We need the hub for a drive wheel of a 3 kg floor robot. The finished wheel is 65 mm in diameter and 15 wide; a rubbery tyre is moulded onto this part afterwards and needs a seat of 57 mm diameter.

Datum is the wheel's middle plane, with Z toward the gear case. The drive shaft comes in from +Z. From z 5.6 it is a hexagon, 6.6 mm across flats, that tapers by 0.5° a side and ends at z -2.5. One corner of its end, 2.75 mm off the axis, carries a gate mark up to 0.5 high. A 2.9 mm thread-forming screw goes into the shaft's end from the far side. The gear case has a 15 mm bearing boss that reaches to z 5.9.

The wheel carries up to 30 N and 0.5 N·m, in dust and some water. Quantity: 100,000 a year.

ABS is stiff enough here and a TPE tyre bonds to it, so the hub is an ABS moulding that then goes into the tyre's tool.

A 2.5 mm web at z -5 to -2.5 joins a rim of about the same thickness to a 12 mm boss. Six ribs, 1.6 mm thick, run from boss to rim and stop the web from dishing under side load. The boss ends at z 5, clear of the bearing boss.

The hexagon socket is 7.5 mm deep with about 0.09 play a side and the shaft's own taper. Its floor meets the shaft's end, so the screw clamps the web against it and the flats carry the torque. The gear can go in six ways, so each of the socket's corners has a dimple, 0.5 deep, for the gate mark.

The tyre's seat is 57 mm at its middle and 56.6 at the edges, which lets both mould halves draw off.

The model, in build123d:

```python
"""Wheel hub."""

from math import cos, radians, sin
from build123d import *

def polar(r, angle, at=(0, 0)):
    return at[0] + r * cos(radians(angle)), at[1] + r * sin(radians(angle))


DRAFT = 1.0
SMALL, LARGE = 2.2, 2.9  # thread-forming screws
CLEAR = {SMALL: 2.5, LARGE: 3.2}
CORNER_GATE = 2.75
GATE_ROOM = (1.6, 0.5)
WHEEL_W = 15
RIM_D = 57
HEX = 6.6


def polygon(points, inset=0, r=0):
    area = sum(a[0] * b[1] - a[1] * b[0] for a, b in zip(points, [*points[1:], points[0]]))
    with BuildSketch() as sketch:
        Polygon(*(points if area > 0 else points[::-1]), align=None)
        if inset:
            offset(amount=-inset, kind=Kind.INTERSECTION)
        if r:
            fillet(sketch.vertices(), r)
    return sketch.sketch


def rect(x0, x1, y0, y1, inset=0, r=0):
    x0, x1, y0, y1 = min(x0, x1) + inset, max(x0, x1) - inset, min(y0, y1) + inset, max(y0, y1) - inset
    return polygon([(x0, y0), (x1, y0), (x1, y1), (x0, y1)], r=r)


def discs(d, *points):
    with BuildSketch() as sketch:
        with Locations(*points or [(0, 0)]):
            Circle(d / 2)
    return sketch.sketch


def prisms(sketch, z0, z1, draft=DRAFT, on=Plane.XY):
    """Extrudes a sketch from z0, where it has its size, to z1; a positive draft narrows it on the way."""
    start, solids = on.offset(z0), []
    way = start.z_dir * (1 if z1 > z0 else -1)
    for face in sketch.faces():
        solid = Solid.extrude(start * face, way * abs(z1 - z0))
        walls = [f for f in solid.faces() if abs(f.normal_at().dot(way)) < 0.5]
        solids.append(solid.draft(walls, Plane(start.origin, z_dir=way), draft) if draft else solid)
    return solids


def pull(sketch, z0, z1, draft=DRAFT, mode=Mode.ADD, on=Plane.XY):
    add(prisms(sketch, z0, z1, draft, on), mode=mode)


def cut(sketch, z0, z1, draft=0, on=Plane.XY):
    pull(sketch, z0, z1, draft, Mode.SUBTRACT, on)


def spin(profile, start=0, end=360, mode=Mode.ADD):
    """Revolves a profile (r, z) about Z."""
    sketch = polygon(profile) if isinstance(profile, list) else profile
    revolve(Rot(0, 0, start) * (Plane.XZ * sketch), Axis.Z, end - start, mode=mode)


def gate_dimples(angles, z):
    """Room for a shaft's gate in each corner of its socket's floor."""
    width, depth = GATE_ROOM
    cut(discs(width, *(polar(CORNER_GATE, a) for a in angles)), z, z - depth)


r, half = RIM_D / 2, WHEEL_W / 2
with BuildSketch() as key:
    RegularPolygon(HEX / 2 + 0.08, 6, major_radius=False)
with BuildSketch() as section:
    add(polygon([(0, -5), (r - 2.4, -5), (r - 2.3, -half), (r - 0.2, -half), (r, 0), (r - 0.2, half), (r - 2.2, half), (r - 2.5, -2.5), (6, -2.5), (5.8, 5), (0, 5)]))
    fillet([v for v in section.vertices() if v.X > 0 and v.Y in (-5, -2.5)], 1.2)
with BuildPart() as hub:
    spin(section.sketch)
    for k in range(6):
        pull(Rot(0, 0, 60 * k) * rect(5, r - 1.5, -0.8, 0.8), -2.6, 3)
    cut(key.sketch, 5, -2.5, 0.5)
    gate_dimples(range(0, 360, 60), -2.5)
    cut(discs(CLEAR[LARGE]), -5, 0)

result = hub.part
```
